The housing is the body of a clip-on pocket compass and carries everything else; 100,000 are needed a year. Heights are from the plane on which the oil capsule stands, centred on the needle's axis: the capsule's ring foot is 14.0 to 15.1 mm in radius, bevelled by 0.3 at its inner lower edge, with a keyway 3.2 wide and 1.4 high at north, and its filling plug hangs down to 0.9. Air must reach the space inside the foot. A turning bezel of 21 mm radius has its top at 10.5 and its skirt's lower edge, 19.8 to 21 in radius, at 6.0; it must be stopped after sinking 0.3 under a thumb, and a 6 N wave washer under it bears on the capsule's plane out to radius 17.5. At the north end a split ring of two 0.9 mm turns, 12.5 across, pulls with 50 N. The body needs a north mark and must stay within 55 × 65 × 16 mm, outdoors from -20 to +50 °C.

The body has to be narrow, yet reach far enough north for a hanging point outside the bezel. That makes it an egg, 50 wide and 57 long, moulded in ABS and parted on its widest line.

- The 5 mm hanging hole lies 27.8 from the axis in a tab 3 mm thick. The back is scooped out below it, which avoids a thick lump. About 1.5 mm of plastic lies outside the hole at the widest line.
- The top face slopes 4.5°, so the bezel stands about 2.4 mm proud at the south end, where a thumb turns it.
- A seat ring of 13.9 radius centres the foot with 0.1 clearance. Its key is 3 wide and 0.9 high, which leaves 0.5 mm above it as the air vent.
- Six ribs, 5.7 high, stop the bezel's skirt.
- The recess clears the bezel by 0.5 mm, and a V groove marks north.

CAD program (FreeCAD, mm):

```python
"""Housing. Its back is at z = 0, so the plane on which the capsule stands is at z = 1.5 (FLOOR_T). North is +y."""

import FreeCAD as App
import Part
from FreeCAD import Vector
from math import pi, radians, sin, tan

DRAFT = 1
ROOT_R = 0.3  # in the inside corners of mouldings
PLAY = 0.2  # between mouldings that turn in each other
FIT = 0.1  # a side, between pieces that locate each other
TOP = 12  # window and bezel above the housing's back
BELT = (8.8, 5.5, 25, 32)  # the widest line, where the mould parts
FACE = (11.3, 4.5, 22.6, 31)
SHOULDER = [BELT, (9.8, 5.1, 24.7, 31.9), (10.7, 4.75, 23.9, 31.6), FACE]
BELLY = [(0, 0, 21.2, 21.7), (1, 0.5, 22.5, 24), (3, 1.7, 23.6, 27), (5.8, 3.6, 24.5, 30.2), BELT]
RECESS_R, FLOOR_T, RIM_EDGE = 21.5, 1.5, 0.4
TAB_T, SCOOP_R, SCOOP_Y, SCOOP_BLEND = 3, 25.5, -1.8, 1.5  # the back is scooped out under the hanging tab
HANG_D, HANG_Y = 5, 27.8
INDEX_W, INDEX_DEPTH = 1, 0.6
SEAT_T, SEAT_H = 1, 1.1  # ring that the capsule's foot is glued round
KEY_W = 3
KEY_H = 0.9
PADS, PAD_L, PAD_W, PAD_Z = 6, 2.4, 1.2, 7.2  # ribs that stop the bezel under a thumb
BEZEL_R = 21
BEZEL_WALL = 1.2
FOOT_R = 15.1
FOOT_T = 1.1

ORIGIN = Vector(0, 0, 0)
X_AXIS = Vector(1, 0, 0)
Z_AXIS = Vector(0, 0, 1)


def lean(height, angle=DRAFT):
    """How far a drafted wall leans over its height."""
    return height * tan(radians(angle))


def tilted(z, tilt):
    """A plane through the needle's axis at z that rises toward north."""
    return App.Placement(Vector(0, 0, z), App.Rotation(X_AXIS, tilt))


def rib(r, width, z, height):
    """Section of a drafted ring from r outward, standing on z (hanging, if the height is negative)."""
    d = lean(abs(height))
    points = [
        Vector(r - d, 0, z),
        Vector(r + width + d, 0, z),
        Vector(r + width, 0, z + height),
        Vector(r, 0, z + height),
    ]
    return Part.Face(Part.makePolygon(points + points[:1]))


def pebble(sections):
    """A loft through egg-shaped sections."""
    wires = []
    for z, tilt, r, reach in sections:
        south = Part.Arc(Vector(-r, 0, 0), Vector(0, -r, 0), Vector(r, 0, 0))
        ellipse = Part.Ellipse(Vector(0, reach, 0), Vector(-r, 0, 0), ORIGIN)
        north = Part.ArcOfEllipse(ellipse, -pi / 2, pi / 2)
        wire = Part.Wire([south.toShape(), north.toShape()])
        wire.Placement = tilted(z, tilt)
        wires.append(wire)
    return Part.makeLoft(wires, True, False, False, 8)


def rounded(points, radius):
    """A polygon, in the XZ plane, with its first corner rounded."""
    corner, *others = [Vector(x, 0, z) for x, z in points]
    a = (others[-1] - corner).normalize()
    b = (others[0] - corner).normalize()
    half = a.getAngle(b) / 2
    start = corner + a * (radius / tan(half))
    middle = corner + (a + b).normalize() * (radius / sin(half) - radius)
    end = corner + b * (radius / tan(half))
    arc = Part.Arc(start, middle, end).toShape()
    sides = Part.makePolygon([end] + others + [start])
    return Part.Face(Part.Wire([arc] + sides.Edges))


def drafted_block(length, width, height):
    """A block centred on the z axis, standing on z = 0, with drafted sides."""
    x, y, d = length / 2, width / 2, lean(height)
    block = Part.makeWedge(-x, 0, -y, -y + d, -x + d, x, height, y, y - d, x - d)
    return block.rotated(ORIGIN, X_AXIS, 90)


face = tilted(*FACE[:2])
seat = FOOT_R - FOOT_T - FIT
housing = pebble(BELLY).fuse(pebble(SHOULDER))

# scoop under the tab
scoop = rounded(
    [(SCOOP_R, 0), (SCOOP_R - lean(TOP, FACE[1] + 2), -TOP), (2 * SCOOP_R, -TOP), (2 * SCOOP_R, 0)],
    SCOOP_BLEND,
).revolve(ORIGIN, Z_AXIS, 360)
scoop.Placement = App.Placement(face.multVec(Vector(0, SCOOP_Y, -TAB_T)), face.Rotation)
housing = housing.cut(scoop)

# recess and hanging hole, with rounded mouths
recess = rounded(
    [(RECESS_R, FLOOR_T), (RECESS_R + lean(TOP + FLOOR_T), TOP + 2 * FLOOR_T), (0, TOP + 2 * FLOOR_T), (0, FLOOR_T)],
    FLOOR_T,
).revolve(ORIGIN, Z_AXIS, 360)
housing = housing.cut(recess)
housing = housing.cut(Part.makeCylinder(HANG_D / 2, TOP, Vector(0, HANG_Y, TOP / 2)))
up = face.Rotation.multVec(Z_AXIS)
top = max(housing.Faces, key=lambda f: f.CenterOfMass.dot(up))
outline = top.OuterWire
mouths = [e for wire in top.Wires if not wire.isSame(outline) for e in wire.Edges]
housing = housing.makeFillet(RIM_EDGE, mouths)

# index groove
notch = [
    Vector(0, HANG_Y, -INDEX_DEPTH),
    Vector(INDEX_W, HANG_Y, INDEX_DEPTH),
    Vector(-INDEX_W, HANG_Y, INDEX_DEPTH),
]
groove = Part.Face(Part.makePolygon(notch + notch[:1])).extrude(Vector(0, BEZEL_R - HANG_Y, 0))
groove.Placement = face
housing = housing.cut(groove)

# capsule seat with its key
ring = rib(seat - SEAT_T, SEAT_T, FLOOR_T, SEAT_H).revolve(ORIGIN, Z_AXIS, 360)
housing = housing.fuse(ring)
roots = [
    e
    for e in housing.Edges
    if isinstance(e.Curve, Part.Circle) and abs(e.Curve.Center.z - FLOOR_T) < 0.01 and e.Curve.Radius < FOOT_R
]
housing = housing.makeFillet(ROOT_R, roots)
key = drafted_block(KEY_W, 1.6 * FOOT_T, KEY_H).translated(Vector(0, seat, FLOOR_T))
housing = housing.fuse(key)

# pads under the bezel's skirt
pad = drafted_block(PAD_L, PAD_W, PAD_Z - FLOOR_T).translated(
    Vector(BEZEL_R - BEZEL_WALL - PLAY + PAD_L / 2, 0, FLOOR_T)
)
housing = housing.multiFuse([pad.rotated(ORIGIN, Z_AXIS, i * 360 / PADS) for i in range(PADS)])

result = housing
Part.show(result)
```
